Please design the fixed stop that ends the swing of our heavy robot arm. It stands upright in the iron base, 270 mm from the swing axis. Take the base's top face there as zero.

- The base has a 40 mm bore, 56 mm deep, and an M8 thread that enters it from the side, centred 40 mm down.
- A cast lug on the turning frame comes round on the same 270 mm radius. It is 44 mm wide with flat sides, and its underside is 40 mm up. It starts diametrically opposite the stop.
- Apart from the lug, the frame passes 73 mm up at its lowest.

Contact must come between 170° and 171.5° of swing, either way. The drive can push with 7,800 N m, which is 29 kN at the lug. The arm can also run in at its full speed of 100° a second, with 235 kg whose centre lies up to 3.05 m from the swing axis. The place is open to dust and coolant. 1,500 a year.

The contact angle fixes the head. At 170° to 171.5°, lug and pin centres are 40 to 47 mm apart across the lug, so the pin's radius must lie between 18 and 25 mm. Bar of 44.45 mm gives 170.6° and needs no turning on its diameter.

The head is 70 mm high. It overlaps the lug by 30 mm and passes 3 mm under the rest of the frame. The push acts about 55 mm up, so the shank sees 29 kN × 55 mm = 1,600 N m at the base's face. On 39.94 mm that is about 255 MPa. I choose 42CrMo4, bought tempered, turned and zinc-plated.

That covers the drive's push, but not a run-in at full speed. The load then moves at 5.32 m/s and alone carries ½ × 235 kg × (5.32 m/s)² = 3,300 J. With a yield point of 650 MPa the shank gives way at about 125 kN on the head, so it would have to bend some 26 mm at the lug to take that up, and more for the arm's own mass. Such a hit ruins the pin, and no sum here shows that it stops the arm. Nor does the 40 mm bore leave room for a pin that would stay straight, so I put the choice to the lead engineer: go to trial with this pin, or have the base bored to 48 mm for a plain 48 mm pin. That one gives way at about 217 kN and bends some 15 mm for the same 3,300 J, but the base and the lug must then bear that force. Before either pin is released for production, it must be shown to stop the arm at full load, speed and reach, and the manual must call for a new pin after any hit at speed.

The shank is 55 mm long, so the head's shoulder seats before the shank bottoms. A groove 10 mm wide, 34 mm across its root and centred 40 mm down takes the M8 set screw, which then keeps the pin from lifting. Both ends are chamfered.

The part in CadQuery (millimetres):

```python
"""Stop pin."""

import cadquery as cq

STOP_PIN, STOP_GROOVE = (44.45, 70, 40, 55), (34, -45, -35)  # diameter and height of the pin and of its shank; groove for the set screw


def stop_pin_profile():
    d, height, shank, length = STOP_PIN
    fit, (root, start, end) = shank / 2 - 0.03, STOP_GROOVE
    groove = ((fit, start), (root / 2, start), (root / 2, end), (fit, end))
    return ((0, -length), (fit - 1, -length), (fit, 1 - length), *groove, (fit, 0), (d / 2, 0), (d / 2, height - 2), (d / 2 - 2, height), (0, height))


pin = cq.Workplane("XZ").polyline(stop_pin_profile()).close().revolve(360, (0, 0), (0, 1))

result = pin
```
